- Job: an upright between the two water tanks of a floor-cleaning robot. It holds up the top frame and the upper edges of both rear covers.
- Datum: floor under the drive axle; x rearward, y sideways, z up.
- Stands on a steel tray, top face at z = 440, and is welded to it.
- Tanks: the front one is 492 mm wide and ends at x = -62 at its foot and slopes to -87 at its top, the rear one begins at x = -53; both reach z = 844.
- Top frame: underside at z = 850, two M5 screws at x = -74, y = ±140.
- Rear covers: one M5 screw each, driven inward at x = -80, z = 570, against a face at y = ±278.
- All four screws turn into M5 nuts, 8 mm across and 4.7 mm high, which are welded under the top flange and inside the ears and are drawn as parts of their own.
- Load: a hard stop at 2.4 m/s² with 57 kg of water puts about 70 N forward on the top edge.
- Indoors, splashes. 2,000 a year.

Only 9 mm lie between the tanks at their foot, so this is a flat sheet with its flanges bent clear of them: 3 mm S235, laser-cut, bent, and powder-coated after welding. It stands at x = -58 to -55, with 4 mm to the front tank and 2 mm to the rear one.

The top flange is 340 mm wide and turns forward into the room that the front tank's slope leaves, to meet the frame at z = 850. At z = 545 to 595 the sheet is widest, and two ears 50 mm high turn forward, with their outer faces at y = ±278 for the covers. All screw holes are 5.5 mm.

Two windows of 110 × 220 mm take out 1.1 kg. If the sheet took the whole 70 N alone, the stress would be highest at its foot, which is 440 mm wide: 70 × 410 / (440 × 3² / 6) = 43 MPa, a fifth of the yield strength.

CAD program (build123d, mm):

```python
"""Bulkhead."""

import math
from build123d import *

UP = (0, 0, 1)
DOWN = (0, 0, -1)
AFT = (1, 0, 0)
LEFT = (0, -1, 0)
RIGHT = (0, 1, 0)


def tan(a):
    return math.tan(math.radians(a))


def side_plane(y):
    """Sketches in x and z; the normal points to the robot's left, -y."""
    return Plane((0, y, 0), (1, 0, 0), (0, -1, 0))


def end_plane(x):
    """Sketches in y and z; the normal points to the rear, +x."""
    return Plane((x, 0, 0), (0, 1, 0), (1, 0, 0))


def rounded(corners, r):
    """A flat polygon with rounded corners."""
    face = Face(Wire.make_polygon([Vector(c) for c in corners]))
    return face.fillet_2d(r, face.vertices()) if r else face


def peg(start, way, d, length, draft=0.0):
    """A round boss or hole from start along way; it widens by the draft as it goes."""
    plane = Plane(start, z_dir=way)
    return Solid.make_cone(d / 2, d / 2 + length * tan(draft), length, plane) if draft else Solid.make_cylinder(d / 2, length, plane)


def bent(points, t, radius=1.0):
    """Section of sheet t thick along a line of corners; the inside radius of its bends is given in thicknesses."""
    p = [Vector(q) for q in points]
    ways = [(b - a).normalized() for a, b in zip(p, p[1:])]
    left = [Vector(-w.Y, w.X) for w in ways]
    mitres = [left[0], *((a + b) / (1 + a.dot(b)) for a, b in zip(left, left[1:])), left[-1]]
    face = rounded([q + m * t / 2 for q, m in zip(p, mitres)] + [q - m * t / 2 for q, m in zip(p, mitres)][::-1], 0)
    for k in range(1, len(p) - 1):
        inside = math.copysign(t / 2, ways[k - 1].cross(ways[k]).Z)
        for corner, r in ((p[k] + mitres[k] * inside, radius * t), (p[k] - mitres[k] * inside, (radius + 1) * t)):
            face = face.fillet_2d(r, [face.vertices().sort_by_distance(corner)[0]])
    return face


def both_sides(half):
    """An outline from its half on +y."""
    return [*half, *((x, -y) for x, y in half[::-1])]


def pairs(*points):
    """Each point on the left and on the right."""
    return [(p[0], side * p[1], *p[2:]) for p in points for side in (-1, 1)]


def drill(points, way, d, depth):
    """Holes in the piece in hand, from each point along way."""
    add([peg(p, way, d, depth) for p in points], mode=Mode.SUBTRACT)


SHELL_SCREWS = [(-80, -278, 570), (-246, -250, 233)]  # where the left rear cover's screws bear; only the first is on this part
TRAY_Z, TRAY_T = 435, 5
FRAME_Z, TANK_GAP = 850, 6  # underside of the top frame; the tanks end so far under it, as their height scatters by 4
TANK_Z = (TRAY_Z + TRAY_T, FRAME_Z - TANK_GAP)
BULKHEAD_X, SHEET = -58, 3  # its front face; the sheet's thickness
TOP_SCREWS = pairs((-74, 140, FRAME_Z + SHEET))

x, (_, y, z) = BULKHEAD_X + SHEET / 2, SHELL_SCREWS[0]
with BuildPart() as plate:
    with BuildSketch(end_plane(BULKHEAD_X)):
        Polygon(*[(b, a) for a, b in both_sides([(TANK_Z[0], 220), (500, 220), (z - 25, -y - 2 * SHEET), (z + 25, -y - 2 * SHEET), (FRAME_Z - 20, 215), (FRAME_Z - 2 * SHEET, 170)])], align=None)
        with Locations([(side * 105, 650) for side in (-1, 1)]):
            RectangleRounded(110, 220, 30, mode=Mode.SUBTRACT)
    extrude(amount=SHEET, dir=AFT)
    with BuildSketch(Plane.XY.offset(z - 25)):  # ears for the rear shells
        for side in (-1, 1):
            add(bent([(x, side * 200), (x, side * (-y - SHEET / 2)), (-92, side * (-y - SHEET / 2))], SHEET))
    extrude(amount=50, dir=UP)
    with BuildSketch(side_plane(170)):  # top flange
        add(bent([(x, 800), (x, FRAME_Z - SHEET / 2), (-84, FRAME_Z - SHEET / 2)], SHEET))
    extrude(amount=340, dir=LEFT)
    drill([(SHELL_SCREWS[0][0], y - 1, z)], RIGHT, 5.5, -2 * y + 2)
    drill(TOP_SCREWS, DOWN, 5.5, 10)

result = plate.part
```
